A flat servo lead runs down the outside of a toy-sized robot's upper arm and must be held there, so that arm movement does not pull on its plugs. Please design the holder.

It sits on a flat 1.2 mm aluminium plate with one M2.5 thread; a 4 mm screw is to be used, and the thread ends 2.7 mm below the plate's outer face. Down the arm, the flat ends 4.6 mm from the thread, where the plate bends inward; up the arm it ends 6 mm from the thread, but runs on under the lead. Measured from that thread, the lead passes 5.3 mm to one side, parallel to the arm. The lead has three 1 mm cores side by side. Both its plugs sit on the upper arm too, so no joint bends it, but its free lengths above and below the holder sway at every arm movement.

The elbow beside it stands 8 mm off the plate, and the holder should not stand out further. Keep within 12 mm of the thread. Customers fit it themselves, and must be able to take the lead out again. 2,000 a year.

One thread and one lead suggest a button with a channel on one side and a screw on the other. It is 14 mm in diameter and 4.5 mm high, well under the elbow's 8 mm. It overhangs the plate's flat by up to 2.4 mm down the arm and 1 mm up it, but the part that squeezes the lead lies wholly on the flat.

The channel is open to the plate, so the lead is laid down and the clip screwed over it. It is 3.2 mm wide for 3 mm of cores. Over the middle 6 mm it is 0.8 mm high, which squeezes the 1 mm cores enough to hold them. From there its roof rises toward 1.2 to 1.4 mm at the rims, but its sides stay parallel, and the swaying lead would chafe on sharp edges there. The edges of both mouths, at the roof and at the sides, are therefore rounded to 0.5 mm. The channel's upper corners have a radius of 0.3 mm, so that this rounding runs through them without a break; the round cores don't fill those corners anyway.

The screw sits in a 5.4 mm counterbore with a 1.3 mm floor. A 4 mm screw then reaches 2.7 mm below the plate's face and uses the whole thread. A 1 mm wall remains between counterbore and channel.

ABS is strong enough for this grip. The part moulds without slides, since everything opens up or down.

The model, in CadQuery:

```python
"""Cable clip. The origin is the middle of its underside, on the plate; the thread is at x = -2.8, and the lead runs along y."""

import math
import cadquery as cq

CORE_D = 1
CORES = 3
GRIP, LEAD_PLAY = 0.8, 0.2  # the clip squeezes the lead to this thickness, in a channel that much wider than the lead
CLINCH_CLEAR = 2.9
DRAFT = 1
GUIDE_H = 4.5


def lean(height, angle=DRAFT):
    return height * math.tan(math.radians(angle))


def lead_way(cores):
    """The width of a channel or notch for a flat lead."""
    return cores * CORE_D + LEAD_PLAY


CLIP_D = 14
CLIP_SCREW = -2.8
CLIP_CHANNEL = 2.5
CLIP_FLOOR = 1.3
CLIP_LAND, CLIP_MOUTH = 6, 1.6  # it squeezes the lead over this length; from there the roof slopes toward this height, which it would reach 1 mm outside the clip's radius
CLIP_CORNER, CLIP_RIM = 0.3, 0.5  # radii of the channel's upper corners, and of the edges over which the lead leaves it


def clip_channel():
    half = [(CLIP_D / 2 + 1, -1), (CLIP_D / 2 + 1, CLIP_MOUTH), (CLIP_LAND / 2, GRIP)]
    return (
        cq.Workplane("YZ", origin=(CLIP_CHANNEL - lead_way(CORES) / 2, 0, 0))
        .polyline(half + [(-y, z) for y, z in half[::-1]])
        .close()
        .extrude(lead_way(CORES))
        .edges("|X")
        .filter(lambda edge: abs(edge.Center().y) < CLIP_LAND / 2 + 1)
        .fillet(2)
        .faces("|X")
        .edges()
        .fillet(CLIP_CORNER)
    )


clip = cq.Workplane(obj=cq.Solid.makeCone(CLIP_D / 2, CLIP_D / 2 - lean(GUIDE_H), GUIDE_H))
clip = clip.cut(clip_channel())
clip = (
    clip.edges()
    .filter(lambda edge: abs(edge.Center().y) > CLIP_D / 2 - 1.5)  # only the edges of the two mouths lie that far out
    .fillet(CLIP_RIM)
)
clip = (
    clip.faces(">Z")
    .workplane(origin=(CLIP_SCREW, 0, 0))
    .cboreHole(CLINCH_CLEAR, 5.4, GUIDE_H - CLIP_FLOOR)
)

result = clip
```
